The hand is a robot's last link but one: it swings ±120° about the wrist's bend axis (y) and houses the tool drive. Datum is the wrist centre, with the tool toward -x; sizes in mm.

- Tool reducer: seat at x = -177, pilot 130 by 30 deep, sixteen M6 on 146.
- Tail bearing of its input shaft: 24 across, x = -101 to -95, with 1.5 mm behind it for a wave washer.
- Side plate at y = -136: six M10 at x = -124 and -154, z = 0 and ±46; two 10 mm dowels at x = -139, z = ±58.
- Far bearing on the bend axis: 85 across, y = 77 to 87, with an 8 mm seal inboard.
- Cross shaft at x = -120: two 47 mm bearings, y = 36 to 64.
- Three gears 64 across at x = 0, -60, -120, y = 93 to 104; the middle one on a 12 mm stud.
- Cover over the gears at y = 109: eight M6, at x = 36, -20, -85 and -151, with z = ±36, ±49, ±45 and ±31 in turn.

Clear the wrist's round body (radius about y: 108 from y = -113 to -64, falling to 80 from y = -38 to 60) and its neck pad (x from 124 to 174, down to z = -66). Peak torque about y is 1,960 N m, from a load 482 from the datum. Greased inside; 200 a year.

The hand has to tie a reducer, a side plate, three bearing seats and a gear train together in one stiff piece. I cast it in ductile iron: a core forms the reducer's pocket and the gear chamber in one go, and iron holds the threads and press fits. Seats are then machined from the near side, the far side and the front.

The body is a drum 166 mm across. Its rear shoulder stays at x = -127, which leaves 3 mm to the neck pad at full bend.

At peak the load is 1,960 / 0.482 = 4.1 kN. About the dowels, 343 mm from it, that is 1.4 kN m, or at least 12 kN on each over their 116 mm spacing. So they fit in reamed holes 22 deep, and the screws needn't hold by friction.

The gear case is a pocket 72 wide, 4 mm clear of the teeth all round. Round the far bearing it opens to 90, so that the bearing can go in. The outline has a radius of 60 there, which leaves a wall of 14 mm, against 15 round the cross shaft. Two ports lead grease to the chamber.

The model, in build123d:

```python
"""Hand."""

import math
from functools import cache
from itertools import chain, pairwise
from typing import NamedTuple
from build123d import *

class Side(NamedTuple):
    """A face of a piece: the way it looks, its coordinate along that way, and its centre in the two other coordinates."""

    way: str
    level: float
    centre: tuple = (0, 0)

    def point(self, spot=(0, 0), out=0):
        place = [c + s for c, s in zip(self.centre, spot)]
        place.insert("xyz".index(self.way[1]), self.level + (out if self.way[0] == "+" else -out))
        return Vector(*place)

    def plane(self, spot=(0, 0), out=0):
        return Plane(self.point(spot, out), x_dir=(0, 1, 0) if self.way[1] == "x" else (1, 0, 0), z_dir=self.point(out=1) - self.point())

    def sunk(self, depth):
        return self._replace(level=self.level - (depth if self.way[0] == "+" else -depth))


class Seat(NamedTuple):
    """A round machined face or bore. A fit is held to H7 and has a lead-in."""

    side: Side
    d: float
    depth: float = 0
    fit: bool = False
    above: float = 8


class Flat(NamedTuple):
    """A machined face or pocket floor, bounded by a belt round circles."""

    side: Side
    circles: list
    above: float = 8


class Groove(NamedTuple):
    """A ring-shaped undercut from the diameter of its mouth to that of its floor, which starts at the side's level."""

    side: Side
    mouth: float
    floor: float
    width: float


class Lead(NamedTuple):
    """A cone that leads onto a boss of diameter d. It starts at the side's level; angle is that to the axis."""

    side: Side
    d: float
    length: float
    angle: float

    def radius(self, depth):
        return self.d / 2 - (self.length - depth) * math.tan(math.radians(self.angle))


class Holes(NamedTuple):
    """A pattern of drilled, tapped or reamed holes; sink is the diameter and depth of a counterbore, point the height of the drill's cone where it is drawn."""

    side: Side
    spots: list
    d: float
    depth: float
    kind: str = "drilled"
    pitch: float = 0
    sink: tuple = ()
    point: float = 0

    def places(self, grip=0):
        """Where screws bear that clamp this much above the holes."""
        return [self.side.plane(spot, grip).location for spot in self.spots]


class Reducer(NamedTuple):
    """A cycloidal reducer. Its flange seats on z = 0; the carrier's face lies at flange + front, and mouth is a counterbore in it that lets the grease through."""

    flange_d: float
    body_d: float
    carrier_d: float
    flange: float
    nose: float
    front: float
    rear: float
    case_m: int
    case_spots: tuple
    carrier_m: int
    carrier_spots: tuple
    bore: float
    ratio: float
    face_seal: float
    sink: float = 0
    mouth: tuple = ()

    @property
    def face(self):
        return self.flange + self.front


class Gear(NamedTuple):
    module: float
    teeth: int

    @property
    def radius(self):
        return self.module * self.teeth / 2

    @property
    def tip(self):
        return self.radius + self.module

    @property
    def thinning(self):
        return SPUR_THINNING * self.module


def polar(radius, angle):
    return radius * math.cos(math.radians(angle)), radius * math.sin(math.radians(angle))


def ring(d, count, start=0):
    return tuple(polar(d / 2, start + 360 * k / count) for k in range(count))


def oblong(u0, u1, v0, v1, r):
    return [(u0 + r, v0 + r, r), (u1 - r, v0 + r, r), (u1 - r, v1 - r, r), (u0 + r, v1 - r, r)]


STOCK, DRAFT, LEAD_IN = 3, 1.2, 0.8
BREAK = 1.5
BEVEL = STOCK + BREAK  # the chamfer round a machined face as it is cast, before the stock comes off
THREAD_PITCH = {3: 0.5, 4: 0.7, 5: 0.8, 6: 1, 8: 1.25, 10: 1.5, 12: 1.75, 16: 2, 20: 2.5}
PLUG_M, PLUG_PITCH = 10, 1  # grease plugs, DIN 906, and filling nipples, DIN 71412, which seal on their taper
ZERO_D, ZERO_DEPTH = 6, 10  # a reamed hole in each link of a joint; the two line up at zero and take a setting pin or bar
FLANGE_REDUCER = Reducer(159, 130, 118, 16, 10, 20, 29, 6, ring(146, 16, 11.25), 8, ring(100, 12, 15), 27, 81, 71, mouth=(44, 10))
HAND_GEAR = Gear(2, 30)
SPUR_THINNING = 0.045
BEARINGS = {
    6824: (120, 150, 16), 6813: (65, 85, 10), 6010: (50, 80, 16), 6007: (35, 62, 14), 16007: (35, 62, 9), 6907: (35, 55, 10), 6204: (20, 47, 14), 6803: (17, 26, 5),
    6202: (15, 35, 11), 6002: (15, 32, 9), 6901: (12, 24, 6)}
SEALS = {"Pipe seal": (100, 125, 12), "Roll seal": (54, 70, 10), "Wheel seal": (38, 62, 7), "Core seal": (20, 26, 4), "Sleeve seal": (38, 65, 8), "Hand seal": (72, 85, 8)}
CROSS_BEARING_Y = 36
HAND_CASE_Y = (64, 87, 109)
FLANGE_TAIL_Z = -25
WAVE_ROOM = 1.5
HAND_R = 83
HAND_SEAT_X = -177
HAND_RIM = (88, -195)
SIDE_Y = -136
HAND_SHOULDER_X = -127  # it passes the pad under the wrist's neck at full bend
PINION_X = -4 * HAND_GEAR.radius


def level(z):
    return Plane.XY.offset(z)


def side_view(y):
    """Sketches in x and z; the normal points to -y."""
    return Plane.XZ.offset(-y)


def end_view(x):
    """Sketches in y and z."""
    return Plane.YZ.offset(x)


def belt_arcs(circles, grow=0):
    """A belt laid anticlockwise round circles (u, v, r), hollow where r is negative: each arc's start, middle, end and radius."""
    circles = [(u, v, r + grow) for u, v, r in circles]
    normals = [math.degrees(math.atan2(b[1] - a[1], b[0] - a[0]) - math.acos((a[2] - b[2]) / math.dist(a[:2], b[:2]))) for a, b in pairwise(circles + circles[:1])]
    arcs = []
    for (u, v, r), before, after in zip(circles, normals[-1:] + normals, normals):
        sweep = (after - before) % 360 if r >= 0 else -((before - after) % 360)
        arcs.append((*[(u + polar(r, before + part * sweep)[0], v + polar(r, before + part * sweep)[1]) for part in (0, 0.5, 1)], r))
    return arcs


def belt(plane, circles, grow=0):
    arcs, edges = belt_arcs(circles, grow), []
    for (start, middle, end, _), following in pairwise(arcs + arcs[:1]):
        if math.dist(start, end) > 1e-4:
            edges.append(Edge.make_three_point_arc(start, middle, end))
        if math.dist(end, following[0]) > 1e-4:
            edges.append(Edge.make_line(end, following[0]))
    return plane * Face(Wire(edges))


def rounded(points):
    """The circles of a polygon whose corners (u, v, r) are rounded."""
    if sum(a[0] * b[1] - a[1] * b[0] for a, b in pairwise(points + points[:1])) < 0:
        points = points[::-1]
    circles = []
    for before, (u, v, *r), after in zip(points[-1:] + points, points, points[1:] + points[:1]):
        a, b = ((Vector(*p[:2]) - Vector(u, v)).normalized() for p in (before, after))
        radius = r[0] if r else 0
        centre = Vector(u, v) + (a + b) * (radius / abs(a.cross(b).Z) if radius else 0)
        circles.append((centre.X, centre.Y, math.copysign(radius, b.cross(a).Z)))
    return circles


def spin(profile, plane=Plane.XY, mode=Mode.ADD):
    """Revolves a half section (r, z, corner radius) about the plane's normal."""
    section = Plane(plane.origin, x_dir=plane.x_dir, z_dir=-plane.y_dir)
    return revolve(belt(section, rounded(profile)), Axis(plane.origin, plane.z_dir), mode=mode)


def along_y(centre=(0, 0)):
    return Side("+y", 0, centre).plane()


def along_x(centre=(0, 0)):
    return Side("+x", 0, centre).plane()


def drafted(plane, circles, height, edge=0, draft=DRAFT, faced=False):
    """A pad that narrows away from its plane, with its far edge rounded, or bevelled where that end is faced."""
    with BuildPart() as pad:
        loft([belt(plane, circles), belt(plane.offset(height), circles, -abs(height) * math.tan(math.radians(draft)))], ruled=True)
        far = pad.faces().sort_by(Axis(plane.origin, plane.z_dir * height))[-1].edges()
        if edge:
            fillet(far, edge)
        if faced:
            chamfer(far, BEVEL)
    return pad.part


def tapped(side, spots, m, depth=0, pitch=0):
    return Holes(side, spots, m, depth or 2 * m, "tapped", pitch or THREAD_PITCH[m])


def reamed(side, spots, d, depth):
    return Holes(side, spots, d, depth, "reamed")


def grease_ports(side, spots, depth):
    return tapped(side, spots, PLUG_M, depth, PLUG_PITCH)


def zero_hole(side, depth=ZERO_DEPTH, spot=(0, 0), d=ZERO_D):
    return reamed(side, [spot], d, depth)._replace(point=0.3 * d)


def pilot_hole(holes):
    """Diameter and depth of what is drilled before tap or reamer."""
    if holes.kind == "tapped":
        return round(holes.d - holes.pitch + 0.001, 1), holes.depth + 3 * holes.pitch
    return (holes.d - 0.2, holes.depth + (0.5 if holes.point else 1.5)) if holes.kind == "reamed" else (holes.d, holes.depth)


def flat_plane(side):
    """The sketch plane of a side, in the piece's own two coordinates."""
    plane = {"x": end_view, "y": side_view, "z": level}[side.way[1]](side.level)
    return Plane(side.point(), x_dir=plane.x_dir, z_dir=plane.z_dir)


def cutters(feature):
    """What a seat, a flat, a groove, a lead or a pattern of holes takes away."""
    side, r = feature.side, getattr(feature, "d", 0) / 2
    if isinstance(feature, Flat):
        return [extrude(belt(flat_plane(side), feature.circles), feature.above, dir=side.plane().z_dir, mode=Mode.PRIVATE)]
    if isinstance(feature, Groove):
        inner, outer = sorted((feature.floor / 2, feature.mouth / 2 + math.copysign(1, feature.mouth - feature.floor)))
        return [spin([(inner, 0), (outer, 0), (outer, -feature.width), (inner, -feature.width)], side.plane(), Mode.PRIVATE)]
    if isinstance(feature, Lead):
        return [spin([(feature.radius(0), 0), (r + 1, 0), (feature.radius(feature.length + 0.5), -feature.length - 0.5)], side.plane(), Mode.PRIVATE)]
    if isinstance(feature, Seat):
        mouth = [(r, -LEAD_IN), (r + LEAD_IN, 0), (0, 0)] if feature.fit else [(r, feature.above), (0, feature.above)]
        return [spin([(0, -feature.depth), (r, -feature.depth), *mouth], side.plane(), Mode.PRIVATE)]
    steps = [(0, -0.5), *sorted({pilot_hole(feature), (feature.d, feature.depth), *([feature.sink] if feature.sink else [])}, reverse=True)]
    wall = [(d / 2, -z) for (_, start), (d, end) in pairwise(steps) for z in (start, end)]
    hole = spin([(0, wall[0][1]), *wall, (0, wall[-1][1] - feature.point)], mode=Mode.PRIVATE)
    return [place * hole for place in feature.places()]


def machine(*features):
    """Cuts the features into the part that is being built."""
    if features:
        add([cutter for feature in features for cutter in cutters(feature)], mode=Mode.SUBTRACT)


HAND_BEARING_Y = HAND_CASE_Y[1] - BEARINGS[6813][2]
TRACK_LEAD = (3, 30)
MITRE_WAY = 44  # the bore that a small mitre gear goes in through; it is cored


def cross_bore(side, depth):
    """The seat of two 6204 bearings, with the groove of their circlip (DIN 472) and the way for the mitre gear."""
    _, d, width = BEARINGS[6204]
    top = side._replace(level=CROSS_BEARING_Y + 2 * width)
    return [Seat(side, d, side.level - CROSS_BEARING_Y, fit=True), Seat(side, MITRE_WAY, depth), Groove(top.sunk(-1.85), d, 49.5, 1.85)]


HAND_SEAT = Side("-x", HAND_SEAT_X)
HAND_SIDE = Side("-y", SIDE_Y)
HAND_FAR = Side("+y", HAND_CASE_Y[2])
HAND_FLOOR = Side("+y", HAND_CASE_Y[1])
HAND_CASE = [(PINION_X, 0, 52), (0, 0, 60)]
SIDE_SPOTS = [(x, z) for x in (-124, -154) for z in (-46, 0, 46)]
SIDE_DOWELS = [(-139, z) for z in (-58, 58)]  # they take the peak torque about y without the screws' friction, at 14 kN and 180 MPa each
COVER_SPOTS = [(x, side * z) for x, z in ((36, 36), (-20, 49), (-85, 45), (-151, 31)) for side in (-1, 1)]
FLANGE_CASE_HOLES = tapped(HAND_SEAT, FLANGE_REDUCER.case_spots, 6, 16)
SIDE_HOLES = tapped(HAND_SIDE, SIDE_SPOTS, 10, 23)
SIDE_DOWEL_HOLES = reamed(HAND_SIDE, SIDE_DOWELS, 10, 22)._replace(point=3)
COVER_HOLES = tapped(HAND_FAR, COVER_SPOTS, 6)
IDLER_HOLE = reamed(HAND_FLOOR, [(PINION_X / 2, 0)], 12, 14)
HAND_PORTS = [grease_ports(Side(way, sign * (HAND_R - 0.7)), [(-137, 0)], 11) for way, sign in (("+z", 1), ("-z", -1))]
HAND_GREASE_WAYS = [Holes(port.side, port.spots, 6, 62) for port in HAND_PORTS]
HAND_ZERO = zero_hole(Side("+z", HAND_RIM[0], (HAND_RIM[1] + 8, 0)), 7)
HAND_CHAMBER = Side("-x", PINION_X + 14)
HAND_SEAL_Y = HAND_BEARING_Y - TRACK_LEAD[0] - SEALS["Hand seal"][2] - 0.5
HAND_CUTS = {
    "rim": [Seat(Side("-x", HAND_RIM[1]), 190)],
    "flange reducer seat": [Seat(HAND_SEAT, FLANGE_REDUCER.flange_d + 3, above=20), Seat(HAND_SEAT, FLANGE_REDUCER.body_d, FLANGE_REDUCER.rear + 1, fit=True)],
    "side face": [Flat(HAND_SIDE, oblong(-176, -104, -76, 76, 12))],
    "gear case": [Flat(HAND_FAR, [(u, v, r + 6) for u, v, r in HAND_CASE]), Flat(HAND_FLOOR, [(PINION_X, 0, 36), (0, 0, 36)], 24)],
    "hand bearing seat": [Seat(HAND_FLOOR, 90, above=24), Seat(HAND_FLOOR, BEARINGS[6813][1], HAND_FLOOR.level - HAND_SEAL_Y, fit=True), Seat(HAND_FLOOR, 79, 25)],
    "pinion bearing seat": cross_bore(HAND_FLOOR._replace(centre=(PINION_X, 0)), 72),
    "input bearing seat": [Seat(HAND_CHAMBER, BEARINGS[6901][1], PINION_X - FLANGE_TAIL_Z + WAVE_ROOM - HAND_CHAMBER.level, fit=True)],
    "case screws": [FLANGE_CASE_HOLES], "side screws": [SIDE_HOLES], "cover screws": [COVER_HOLES], "idler stud": [IDLER_HOLE],
}


@cache
def hand_casting():
    rim, front = HAND_RIM[0], HAND_RIM[1] - STOCK
    with BuildPart() as hand:
        spin([(0, front), (rim, front), (rim, -168, 3), (HAND_R, -162, 6), (HAND_R - 1, HAND_SHOULDER_X, 6), (56, -112, 10), (36, -98, 8), (0, -97)], along_x())
        add(drafted(side_view(-45), oblong(-170, -111, -70, 70, 16), -45 - SIDE_Y + STOCK))
        spin([(0, -26), (33, -26, 12), (34, HAND_CASE_Y[0] + 2), (0, HAND_CASE_Y[0] + 2)], along_y((PINION_X, 0)))
        add(drafted(side_view(HAND_CASE_Y[0]), HAND_CASE, HAND_CASE_Y[0] - HAND_CASE_Y[2] - STOCK))
        add(drafted(side_view(HAND_CASE_Y[2] + STOCK + 1), [(PINION_X, 0, 33), (0, 0, 33)], HAND_CASE_Y[2] - HAND_CASE_Y[1] + 1, draft=3), mode=Mode.SUBTRACT)
        flange, pilot = FLANGE_REDUCER.flange_d / 2 - 1, FLANGE_REDUCER.body_d / 2 - STOCK
        floor = HAND_SEAT_X + FLANGE_REDUCER.rear - 2
        spin([(0, -220), (flange, -220), (flange, HAND_SEAT_X - STOCK), (pilot, HAND_SEAT_X - STOCK), (pilot, floor), (25, floor), (24, HAND_CHAMBER.level, 8), (0, HAND_CHAMBER.level)], along_x(), Mode.SUBTRACT)
        spin([(0, -12), (19, -12, 8), (19, HAND_CASE_Y[2]), (0, HAND_CASE_Y[2])], along_y((PINION_X, 0)), Mode.SUBTRACT)
    return hand.part


with BuildPart() as hand:
    add(hand_casting())
    machine(*chain(*HAND_CUTS.values()), *HAND_PORTS, *HAND_GREASE_WAYS, HAND_ZERO, SIDE_DOWEL_HOLES)

result = hand.part
```
